- Carries the turning chuck of a wafer probe station on its XY table. Heights are from the post's foot; the front is -y.
- Table: 1 mm below the foot, with M4 threads on radius 31.5 at 110°, 230° and 350°. The post must tilt slightly for levelling.
- Spindle bearings: two 6804 (20 × 32 × 7), at 25 to 32 and 40 to 47.
- Vacuum union: 32.95 across, 21.5 high, put in from below with a hose fitting (height 7) and a contact pin (17.5) already sticking out to the left. An M4 set screw holds it from the right at 12.
- An M4 sprung earth pin reaches the spindle from the left at 36. Its thread must earth the post too, as the union's contact pin carries up to 500 V.
- A swinging arm, bore 40, rests at 44.
- A fork seats in front at y -22, from 24 up; M3 screws at x ±5, height 35.
- Load: 10 N down on the chuck's rim, radius 72.5.
- 60 yearly.

Nearly everything here is concentric, so the post is turned and bored from 6061 bar; the window, flat and flange holes are milled afterwards.

The body is 48 across. A 29 mm shoulder between the bearing seats backs both outer rings. Below the lower seat the bore opens to 33, which lets the lower 32 mm bearing pass to its seat and then centres the union. The bearings' middles are 15 apart, so 10 N at the rim loads them with about 10 × 72.5 / 15 = 48 N.

The union arrives with its fitting attached. A window 16 wide therefore runs from the foot to 22.5, through the flange as well.

The top is turned down to 39.9 for the last 3 mm, as a neck for the arm.

The 76 mm flange has three push-pull pairs: a clearance hole for a screw that pulls, and beside it an M4 thread for one that pushes. They tilt post, union and chuck as one. The bearing seats and the earth pin's M4 thread stay free of anodising: an anodised thread would insulate the post from its earth, and greased bearings are no sure path. Seats and thread are plugged before the post is anodised, and the program marks them.

CAD program (build123d, mm):

```python
"""Rotary post."""

import math
from build123d import *

UP = (0, 0, 1)
DOWN = (0, 0, -1)
RIGHT = (1, 0, 0)
LEFT = (-1, 0, 0)
FRONT = (0, -1, 0)
SIDES = (1, -1)  # right, then left
CLEARANCE = {2: 2.4, 2.5: 2.9, 3: 3.4, 4: 4.5, 5: 5.5, 6: 6.6}
BEARING = {"608": (8, 22, 7, 12.5), "625": (5, 16, 5, 8.5), "F686": (6, 13, 5, 8), "6804": (20, 32, 7, 23.8)}
SEAT_GRIP = 0.01
ROTARY_D, ROTARY_H, ROTARY_FLANGE_D, ROTARY_FLANGE_T, ROTARY_FLAT, ROTARY_NECK = 48, 47, 76, 6, 22, 44
LEVEL_BOLT_R = 31.5
LEVEL_PULL = 110
LEVEL_PUSH = 92
ROTARY_BEARINGS, ROTARY_WINDOW, BRUSH_RISE = (25, 40), 16, 36
DRUM_D = 40
NECK_PLAY = 0.1
ROTARY_PILOT = BEARING["6804"][1] + 1  # centres the union in the post, so that the chuck's hollow stem runs true in the union's seal
UNION_H = 21.5
UNION_SET = 12
FORK_LOW = 24
FORK_BOLT = 5
FORK_BOLT_RISE = 35


def facing(way, *points):
    """A place at each point, its z along way; on upright faces its y points up."""
    x_dir = RIGHT if way in (UP, DOWN) else Vector(UP).cross(Vector(way))
    return [Plane(point, x_dir, way).location for point in points]


def circle(radius, count, z=0, start=0):
    angles = [math.radians(start + 360 * k / count) for k in range(count)]
    return [(radius * math.cos(a), radius * math.sin(a), z) for a in angles]


def slab(x0, x1, y0, y1, z0, z1, mode=Mode.ADD):
    with Locations((x0, y0, z0)):
        Box(x1 - x0, y1 - y0, z1 - z0, align=Align.MIN, mode=mode)


def rod(d, z0, z1, mode=Mode.ADD):
    with Locations((0, 0, (z0 + z1) / 2)):
        Cylinder(d / 2, z1 - z0, mode=mode)


def drilled(d, depth, places):
    with Locations(*places):
        rod(d, -depth, 0, Mode.SUBTRACT)


def level_screws(angle, z):
    return facing(UP, *circle(LEVEL_BOLT_R, 3, z, angle))


def fork_bolts(y):
    return facing(FRONT, *[(side * FORK_BOLT, y, FORK_BOLT_RISE) for side in SIDES])


_, outside, width, _ = BEARING["6804"]
with BuildPart() as post:
    rod(ROTARY_FLANGE_D, 0, ROTARY_FLANGE_T)
    rod(ROTARY_D, 0, ROTARY_NECK)
    rod(DRUM_D - NECK_PLAY, 0, ROTARY_H)  # the theta arm rides on this neck
    rod(outside - 3, 0, ROTARY_H, Mode.SUBTRACT)
    rod(ROTARY_PILOT, 0, ROTARY_BEARINGS[0], Mode.SUBTRACT)
    for z in ROTARY_BEARINGS:
        rod(outside - SEAT_GRIP, z, z + width, Mode.SUBTRACT)  # bearing seat: keep free of anodising
    slab(-ROTARY_FLANGE_D / 2, 0, -ROTARY_WINDOW / 2, ROTARY_WINDOW / 2, 0, UNION_H + 1, Mode.SUBTRACT)  # window for fitting and contact
    slab(-ROTARY_D / 2, ROTARY_D / 2, -ROTARY_D / 2, -ROTARY_FLAT, FORK_LOW, ROTARY_H, Mode.SUBTRACT)  # seat of the theta fork
    drilled(3, ROTARY_FLAT / 2, fork_bolts(-ROTARY_FLAT))
    # M4 threads of the earth pin (left) and the union's set screw (right). Keep the earth pin's free of anodising: it earths the post
    drilled(4, ROTARY_D / 2, facing(LEFT, (-ROTARY_D / 2, 0, BRUSH_RISE)) + facing(RIGHT, (ROTARY_D / 2, 0, UNION_SET)))
    drilled(CLEARANCE[4], ROTARY_FLANGE_T, level_screws(LEVEL_PULL, ROTARY_FLANGE_T))
    drilled(4, ROTARY_FLANGE_T, level_screws(LEVEL_PUSH, ROTARY_FLANGE_T))

result = post.part
```
